A hollow rod in a spring balancer slides along a fixed steel guide. This bearing sits in the rod's end and keeps the two apart.

- Seat in the rod: bore 67 mm, 40 mm deep, ending at a shoulder. Nothing may stand proud of the rod's end.
- Guide: drawn tube, 56 mm, which may be 0.35 mm off size and is not machined.
- Side force: 0.4 kN.
- Stroke 264 mm, at up to 0.5 m/s, many times an hour.
- Grease is put in now and then, but the unit is welded shut, so the bearing must last as long as the springs.
- 800 a year.

It can never be replaced, and grease will sometimes be scarce. Phosphor bronze runs on plain steel under those terms, and it is turned from tube and parted off with little waste.

The load is slight: 400 N over 56 × 39 mm is 0.18 MPa. So the length simply follows the seat, less 1 mm: the bush is 39 mm long and ends 1 mm inside the rod. The full 40 mm would be too exact: a bush 0.1 mm long or a seat 0.1 mm shallow would leave bronze standing proud.

The bore is the real choice. A close running fit would seize on the first oversize tube. I make it 56.7 mm. Pressing the bush in closes that by about 0.06, which leaves 0.29 mm on the largest guide and 0.99 on the smallest. Some rattle is the price of leaving the guide unmachined.

Outside it measures 67.09 mm, so it presses into the rod with 0.09 of interference and rests on the shoulder. Chamfers of 0.8 mm start the press and keep the bore's edges from scraping grease off the guide.

The part in CadQuery (millimetres):

```python
"""Rod bush."""

import cadquery as cq

TURNED_TIGHT = 0.09
ROD_BORE = 64
GUIDE_D = 56
BUSH_PLAY = 0.7
LENGTH = 39  # 1 shorter than its seat, so it never stands proud
EDGE = 0.8

result = (
    cq.Workplane("XY")
    .circle((ROD_BORE + 3 + TURNED_TIGHT) / 2)
    .circle((GUIDE_D + BUSH_PLAY) / 2)
    .extrude(LENGTH)
    .edges("%CIRCLE")
    .chamfer(EDGE)
)
```
